Winding leads cross over a turning brake armature inside a motor. Design the piece that keeps them off it. Heights are taken from the motor's axis, depths forward from the front face of the brake's fixed flange.

- The brake's fixed body is 76 across and ends at depth 21. Armature and hub turn in front of it, up to 76 across, as far as depth 32, with the hub's rivet heads to 33.
- Two M4 brake screws can hold the piece: on an 85 circle, 30° above the horizontal on each side.
- The leads cross in a band 36 wide, with their undersides 43 above the axis.
- The coil ends begin at depth 36; the surrounding wall is 53 from the axis at the flange.
- The brake pulls with a permanent magnet, whose field must not be led astray.
- Lead insulation must not chafe. Up to 150 °C nearby.
- 6,000 a year.

The leads weigh little, so thin sheet is enough, and it must not be magnetic so close to the poles. I take 1.5 mm 5052 aluminium, blanked in one stroke and bent once.

The flat part is an arch between radii of about 39 and 52 mm. It clears the 38 mm brake body inside and the wall outside, and lies under the two screws that are there anyway. Its screw notches open inward.

From the arch a tongue 38 mm wide runs forward over the armature. Its underside is 39.5 mm above the axis, so 1.5 mm stays free over the turning rim. Its upper face at 41 leaves 2 mm to the leads. It reaches depth 33, 1 mm past the hub's face and 3 mm short of the coil ends.

The bend's inner radius equals the sheet's thickness, with reliefs beside it. The tongue's free corners are rounded to 3 mm, and tumbling takes off the burr that would cut a lead.

The model, in CadQuery:

```python
"""Lead guard. Lies under the brake's two upper screws, and keeps the leads off the turning armature and hub."""

import math
import cadquery as cq

BRAKE_CIRCLE = 85
BRAKE_ANGLES = (30, 150, 270)
GUARD_T, GUARD_W, GUARD_L, GUARD_AT = 1.5, 38, 33, 39.5  # a tongue between the armature and the leads; its underside's height over the axis
GUARD_TOP, GUARD_R, GUARD_CORNER = 47.5, (39, 52), 3
CLEARANCE = {3: 3.4, 4: 4.5, 5: 5.5}


def polar(radius, degrees):
    return radius * math.cos(math.radians(degrees)), radius * math.sin(math.radians(degrees))


def outline(points):
    """A sketch through corners (u, v) or (u, v, corner radius)."""
    flat = cq.Sketch().polygon([p[:2] for p in [*points, points[0]]])
    for p in points:
        if len(p) > 2 and p[2]:
            flat = flat.reset().vertices(cq.selectors.NearestToPointSelector((p[0], p[1], 0))).fillet(p[2])
    return flat.reset()


GUARD_BEND = GUARD_AT + 2 * GUARD_T  # where the tongue leaves the flat; the bend's inner radius is one thickness


def guard_outline(end, corner=0):
    """The guard in the flat: an arch over the brake's body, with a notch for each screw and its tongue down to y = end."""
    x, (inner, outer), ear, slot = GUARD_W / 2, GUARD_R, BRAKE_ANGLES[0], CLEARANCE[4] / 2
    at_ear = lambda u, v, r: (*polar(math.hypot(u, v), ear + math.degrees(math.atan2(v, u))), r)
    notch = [at_ear(inner, slot, 0.8), *[at_ear(BRAKE_CIRCLE / 2 + slot, side * slot, slot - 0.01) for side in (1, -1)], at_ear(inner, -slot, 0.8)]
    half = [(x, end, corner), (x, GUARD_BEND + 1.2, 0.9), (x + 2, GUARD_BEND + 1.2, 0.9), (x + 2, math.sqrt(inner**2 - (x + 2) ** 2), 1), (*polar(inner, ear + 14), 10), *notch,
            (*polar(inner, ear - 10), 2), (*polar(outer - 2, ear - 10), 3), (*polar(outer, ear + 12), 10), (x + 2, GUARD_TOP, 8)]
    return [*half, *[(-u, v, r) for u, v, r in reversed(half)]]


def bend_middle(radius):
    """The point halfway round the bend, in the YZ plane."""
    return GUARD_BEND - radius * math.sqrt(0.5), 2 * GUARD_T - radius * math.sqrt(0.5)


# the bend and the tongue
tongue = (
    cq.Workplane("YZ")
    .moveTo(GUARD_BEND, 0)
    .threePointArc(bend_middle(2 * GUARD_T), (GUARD_AT, 2 * GUARD_T))
    .lineTo(GUARD_AT, GUARD_L)
    .lineTo(GUARD_AT + GUARD_T, GUARD_L)
    .lineTo(GUARD_AT + GUARD_T, 2 * GUARD_T)
    .threePointArc(bend_middle(GUARD_T), (GUARD_BEND, GUARD_T))
    .close()
    .extrude(GUARD_W / 2, both=True)
)

guard = (
    cq.Workplane("XY")
    .placeSketch(outline(guard_outline(GUARD_BEND)))
    .extrude(GUARD_T)
    .union(tongue)
    .edges("|Y")
    .edges(">Z")
    .fillet(GUARD_CORNER)
)

result = guard
```
